Design the lower box of a toy robot's control unit. It holds the cell and circuit board and also ties the robot's two side rails together.

From the box's middle, x across, y along and z up, in mm: rail pins enter from both sides at x ±16, y ±28, z −8, 0 and 8. Their holes are 4.8, with a 6.2 recess at x ±19.1 for the collar. The barbs catch at x ±12.9. The board is 35 x 43, its underside at z 3, with 2 mm tapping screws at (±14.2, ±18.2) that reach up to 5.4 below it. Below it lies a cell of 32 x 25 x 6 on a 0.8 pad. A flat lid, 39.6 x 47.6 x 1.5, rests at z 10.2.

The rails leave x ±20.1, and the motor case below leaves z −12.2. A charging plug presses down on the board with up to 20 N. Volume: 50,000 a year. The cell must stay out of a child's reach.

The base is an open ABS tray, 39.6 mm wide, with 1.5 mm walls and floor. Its bottom at z −11.8 clears the motor case by 0.4 mm.

Four posts, 13.3 mm high and about 4.6 mm thick at the foot, rise from the floor to the board. They take the plug's push straight down and stand clear of the cell. All have pilot holes, so the screws that hold the lid can use two of them, and the cell is then behind screws.

The rail pins lie outside the tray's ends, so each corner has an ear with three holes. An ear is 6.9 mm thick, from x 12.9 to 19.8, and the barbs catch on its inner face. Each hole is therefore drawn from outside only, by a straight side core. The ears rise 1.5 mm above the rim and locate the lid between them.

The model, in build123d:

```python
"""Unit base."""

from math import radians, tan
from build123d import *

PITCH = 8
GAP = 0.1                       # each piece stops this short of its grid cell
THICK = PITCH - 2 * GAP         # a beam along its holes
HALF = THICK / 2
HOLE = 4.8
RECESS_D, RECESS, SEAT = 6.2, 0.8, 1.45
LAND = HALF - RECESS            # from the middle of a hole to the floor of the collar's recess
DRAFT, FINE_DRAFT = 1, 0.6      # degrees: the first for the tray, posts and pilot holes, the second for the ears
SLOPE = tan(radians(DRAFT))
WALL = 1.5
SCREW_L = 6.5
PILOT_D = 1.6
BOSS_D = 4.4
UNIT_W, UNIT_L, UNIT_LOW, UNIT_RIM = 39.6, 47.6, -11.8, 10.2
EAR_X, EAR_Y = 2 * PITCH, 3.5 * PITCH
BOARD_Z = 3
BOARD_HOLES = [(-14.2, -18.2), (14.2, 18.2), (14.2, -18.2), (-14.2, 18.2)]       # the last two take the lid's screws


def outline(points):
    with BuildSketch() as sketch:
        Polygon(*points, align=None)
    face = sketch.sketch.face()
    return face if face.normal_at().Z > 0 else -face


def turned(points):
    """A solid of revolution about Z through (radius, height)."""
    with BuildPart() as part:
        revolve(Plane.XZ * outline(points), Axis.Z)
    return part.part


def peg(d, start, end, at=(0, 0)):
    """A round boss or core pin that narrows from start to end."""
    return Pos(*at) * turned([(0, start), (d / 2, start), (d / 2 - SLOPE * abs(end - start), end), (0, end)])


def block_between(x0, x1, y0, y1, z0, z1):
    return Solid.make_box(x1 - x0, y1 - y0, z1 - z0, Plane((x0, y0, z0)))


ALONG_X = Plane(origin=(0, 0, 0), x_dir=(0, 0, 1), z_dir=(1, 0, 0)).location       # turns a feature's Z onto X
OVER = Rot(180, 0, 0)


def unit_outline(inset=0.0):
    with BuildSketch(Plane.XY.offset(UNIT_RIM)) as sketch:
        RectangleRounded(UNIT_W - 2 * inset, UNIT_L - 2 * inset, 2.5 - inset)
    return sketch.sketch


def unit_room():
    with BuildPart() as room:
        extrude(unit_outline(WALL), UNIT_LOW + WALL - UNIT_RIM, taper=DRAFT)
    return room.part


EARS = [(x, y) for x in (-EAR_X, EAR_X) for y in (-EAR_Y, EAR_Y)]


def ear_hole(left):
    """A pin hole that is drawn from the outer face only; the barb catches on the ear's inner face."""
    hole = turned([(0, -HALF), (HOLE / 2 - 0.03, -HALF), (HOLE / 2, -SEAT), (HOLE / 2, SEAT), (HOLE / 2 + 0.03, LAND), (RECESS_D / 2, LAND), (RECESS_D / 2 + 0.02, HALF + GAP), (0, HALF + GAP)])
    return hole if left else OVER * hole


floor = UNIT_LOW + WALL
with BuildPart() as base:
    extrude(unit_outline(), UNIT_LOW - UNIT_RIM, taper=DRAFT)
    for x, y in EARS:                                               # an ear of three pin holes at each corner
        with BuildSketch(Plane.XY.offset(UNIT_RIM), mode=Mode.PRIVATE) as ear:
            with Locations((x + 0.35 * (x / EAR_X), y - 1.4 * (y / EAR_Y))):
                RectangleRounded(THICK - 0.9, 10.4, 1)
        extrude(ear.sketch, UNIT_LOW - UNIT_RIM, taper=FINE_DRAFT)
        extrude(ear.sketch, WALL, dir=(0, 0, 1))
        add([Pos(x, y, n * PITCH) * ALONG_X * ear_hole(x > 0) for n in (-1, 0, 1)], mode=Mode.SUBTRACT)
    add(unit_room(), mode=Mode.SUBTRACT)
    add(block_between(-UNIT_W, UNIT_W, -UNIT_L / 2 - GAP, UNIT_L / 2 + GAP, UNIT_RIM, 2 * PITCH), mode=Mode.SUBTRACT)       # the lid drops in between the ears
    for at in BOARD_HOLES:
        add(peg(BOSS_D + 0.2, floor - GAP, BOARD_Z, at))
        add(peg(PILOT_D, BOARD_Z, BOARD_Z - SCREW_L, at), mode=Mode.SUBTRACT)

result = base.part
```
